Between a small brushless motor and its planetary reducer sits the part to be designed. It closes the motor, carries the front bearing and joins the two units. Depths are from the reducer's face, down into the motor.

- Reducer: 22 mm recess, 2 mm deep; four M3 threads on a 30 mm circle.
- Motor housing: 42.5 mm bore with a ledge at 5.5. Four M2.5 screws come in radially at 3.4, a quarter turn apart.
- Bearing: 6 × 13 × 5, from 1.3 to 6.3. A wave washer, 12.6 × 10 and 0.8 high as fitted, sits above it and must be able to push its outer ring with 10 N.
- Winding ends begin 6.5 deep, with 29 mm free inside them.
- The 6 mm shaft passes through to the reducer's sun gear.
- The rotor's air gap is only 0.4 mm.
- Motor torque 0.25 N m. 800 a year.

With a 0.4 mm air gap, concentricity matters more than strength. I turn the shield from 6061-T6 and cut bearing seat, rim and reducer pilot in one chucking, so that all three share an axis.

The rim is 42.46 mm in the housing's 42.5 mm bore, and the pilot has the same 0.04 mm of play. The bearing seat is bored to 13.02 mm, so the outer ring can slide under the wave washer. An 8.5 mm lip above holds the washer and clears the shaft.

The disc is only 5.5 mm thick, less than the bearing and its washer need. A boss 18 mm across therefore drops 1 mm, to the level where the windings begin. The M3 heads are sunk 3.2 mm from the motor's side, so they lie below the face. Radial M2.5 threads in the rim take the housing's screws, between the M3 holes. All holes repeat each quarter turn, so it can't be fitted wrongly.

The model, in FreeCAD:

```python
"""Motor shield. It closes the motor, carries the front bearing and is screwed to the reducer; both are alike at each quarter turn.

The origin is on the axis, in the disc's motor side, 5.5 below the reducer's face; z points toward the reducer.
Constants named _Z are heights in the whole machine, where the reducer's face is at 73.
"""

import math

import FreeCAD as App
import Part
from FreeCAD import Vector

PITCH = {2: 0.4, 2.5: 0.45, 3: 0.5, 4: 0.7, 5: 0.8, 6: 1, 12: 1.5}  # metric threads
CLEAR = {2: 2.2, 2.5: 2.9, 3: 3.4, 4: 4.5, 5: 5.5, 6: 6.6}  # clearance holes
RUN_OUT = 2  # pitches drilled under a blind thread
EDGE = 0.3  # broken edges
ROOF_Z = 107
REDUCER_L = 34
REDUCER_Z = ROOF_Z - REDUCER_L
INPUT_PCD = 30
INPUT_PILOT_D = 22
MOTOR_BEARING = (6, 13, 5)  # 686
FRONT_BEARING_Z = 66.7
WAVE_H = 0.8
BEARING_BOSS_D = 18
SHIELD_LIP_D = 8.5
SHIELD_D, SHIELD_T, SHIELD_BOSS_H, SHIELD_PILOT_H, SHIELD_PLAY = 42.5, 5.5, 1, 1.5, 0.04
SHIELD_Z = REDUCER_Z - SHIELD_T
SHIELD_SEAT_D = MOTOR_BEARING[1] + 0.02  # the front bearing slides under its wave washer
SHIELD_SEAT = FRONT_BEARING_Z + MOTOR_BEARING[2] + WAVE_H - SHIELD_Z
SHIELD_SCREW_Z, SHIELD_SCREW_ANGLES, SHIELD_TAP = 69.6, (0, 90, 180, 270), 5
SHIELD_SPOT_D, SHIELD_SPOT_DEPTH = 6, 3.2


def radial(angle, r, z):
    """A point on the circumference."""
    a = math.radians(angle)
    return Vector(r * math.cos(a), r * math.sin(a), z)


def half_section(*points):
    """Half of a turned section, as (radius, z)."""
    corners = [Vector(r, 0, z) for r, z in points]
    return Part.Face(Part.makePolygon(corners + corners[:1]))


def tapped_hole(d, depth, start, direction, run_out=RUN_OUT):
    """A blind thread from start along direction, drilled run_out pitches deeper."""
    thread = Part.makeCylinder(d / 2, depth, start, direction)
    drill = Part.makeCylinder((d - PITCH[d]) / 2, depth + run_out * PITCH[d], start, direction)
    return thread.fuse(drill)


rim_r, pilot_r, seat_r = (SHIELD_D - SHIELD_PLAY) / 2, (INPUT_PILOT_D - SHIELD_PLAY) / 2, SHIELD_SEAT_D / 2
top = SHIELD_T + SHIELD_PILOT_H
shield = half_section(
    (seat_r + EDGE, -SHIELD_BOSS_H), (BEARING_BOSS_D / 2, -SHIELD_BOSS_H), (BEARING_BOSS_D / 2, 0), (rim_r, 0), (rim_r, SHIELD_T),
    (pilot_r, SHIELD_T), (pilot_r, top - EDGE), (pilot_r - EDGE, top), (SHIELD_LIP_D / 2, top), (SHIELD_LIP_D / 2, SHIELD_SEAT),
    (seat_r, SHIELD_SEAT), (seat_r, EDGE - SHIELD_BOSS_H)).revolve(Vector(0, 0, 0), Vector(0, 0, 1), 360)

for angle in (45, 135, 225, 315):
    place = radial(angle, INPUT_PCD / 2, 0)
    shield = shield.cut(Part.makeCylinder(CLEAR[3] / 2, SHIELD_T, place))
    shield = shield.cut(Part.makeCylinder(SHIELD_SPOT_D / 2, SHIELD_SPOT_DEPTH, place))

for angle in SHIELD_SCREW_ANGLES:
    place = radial(angle, SHIELD_D / 2, SHIELD_SCREW_Z - SHIELD_Z)
    shield = shield.cut(tapped_hole(2.5, SHIELD_TAP, place, radial(angle, -1, 0)))

result = shield
Part.show(result)
```
